Wanted: a pin that joins a balance spring to its lever, 1200 a year.

Take the lever's front face as datum. The lever is 12 mm thick with a 10.2 mm hole, and an M10 lock nut, 11.4 mm high, goes on behind it. In front, a bronze sheave turns on the pin. It has a 12 mm bore, is 11 mm wide, and its middle must lie 24 mm from the datum. The spring's hook sits in the sheave's groove and pulls square to the pin with up to 420 N.

The lever swings 62° each way at every lid movement, about 50,000 times a year, so the pin turns inside the sheave under grease. Fitters replace springs on site: the sheave has to come off without removing the pin, and they can get only a spanner on the front side.

At the lever's face the pull bends the pin by 420 N × 24 mm = 10 N·m. On the 10 mm shank alone that is 103 MPa; the wide hexagon clamped against the lever relieves it.

The shank is 26 mm long, enough for lever and lock nut with 2.6 mm to spare. Next comes a 17 mm hexagon, 8 mm long, for the spanner. A 15 mm neck then carries on to 18.35 mm and forms the shoulder that places the sheave.

The journal is 11.94 mm in diameter, which gives 0.06 mm of play for grease, and 11.3 mm long, so the sheave has 0.3 mm of end play. Beyond it a groove with a 9 mm root takes an E-clip, backed by a 3 mm land. With the clip off, the sheave slides free while the pin stays bolted.

Turning from hexagon bar leaves the spanner flats as they come. Stainless 304 suits a damp cabinet.

The model, in OpenSCAD:

```openscad
// Crank pin.

$fn = 96;

CHAMFER = 0.5;
CRANK_Y = 172;
CRANK_PIN_D = 15;
CRANK_PIN_FLATS = 17;
CRANK_PIN_HEX_L = 8;
CRANK_PIN_SHANK = 26;
SPRING_Y = 148;
SHEAVE = [12, 21, 11];
SHEAVE_PLAY = 0.06;
SHEAVE_END_PLAY = 0.3;
E_CLIP = [9, 18.5, 1.1];  // DIN 6799
E_CLIP_PLAY = 0.05;
E_CLIP_LAND = 3;
JOURNAL_START = CRANK_Y - SPRING_Y - (SHEAVE[2] + SHEAVE_END_PLAY) / 2;
JOURNAL_END = JOURNAL_START + SHEAVE[2] + SHEAVE_END_PLAY;
M10 = [10, 1.5];

// A hexagon about z with chamfered corners.
module hexagon(flats, z0, z1) {
    edge = 0.06 * flats;
    intersection() {
        translate([0, 0, z0])
            linear_extrude(z1 - z0)
                circle(r = flats / 2 / cos(30), $fn = 6);
        turn([[0, z0], [flats / 2, z0], [0.58 * flats, z0 + edge],
              [0.58 * flats, z1 - edge], [flats / 2, z1], [0, z1]]);
    }
}

// A body of revolution about z through [radius, z] points.
module turn(points) {
    rotate_extrude() polygon(points);
}

shank = M10[0] / 2;
neck = CRANK_PIN_D / 2;
journal = (SHEAVE[0] - SHEAVE_PLAY) / 2;
root = E_CLIP[0] / 2;
land = JOURNAL_END + E_CLIP[2] + E_CLIP_PLAY;
tip = land + E_CLIP_LAND;

union() {
    turn([
        [0, -CRANK_PIN_SHANK],
        [shank - 1, -CRANK_PIN_SHANK],
        [shank, 1 - CRANK_PIN_SHANK],
        [shank, 0],
        [neck, 0],
        [neck, JOURNAL_START],
        [journal, JOURNAL_START],
        [journal, JOURNAL_END],
        [root, JOURNAL_END],
        [root, land],
        [journal, land],
        [journal, tip - CHAMFER],
        [journal - CHAMFER, tip],
        [0, tip]
    ]);
    hexagon(CRANK_PIN_FLATS, 0, CRANK_PIN_HEX_L);
}
```
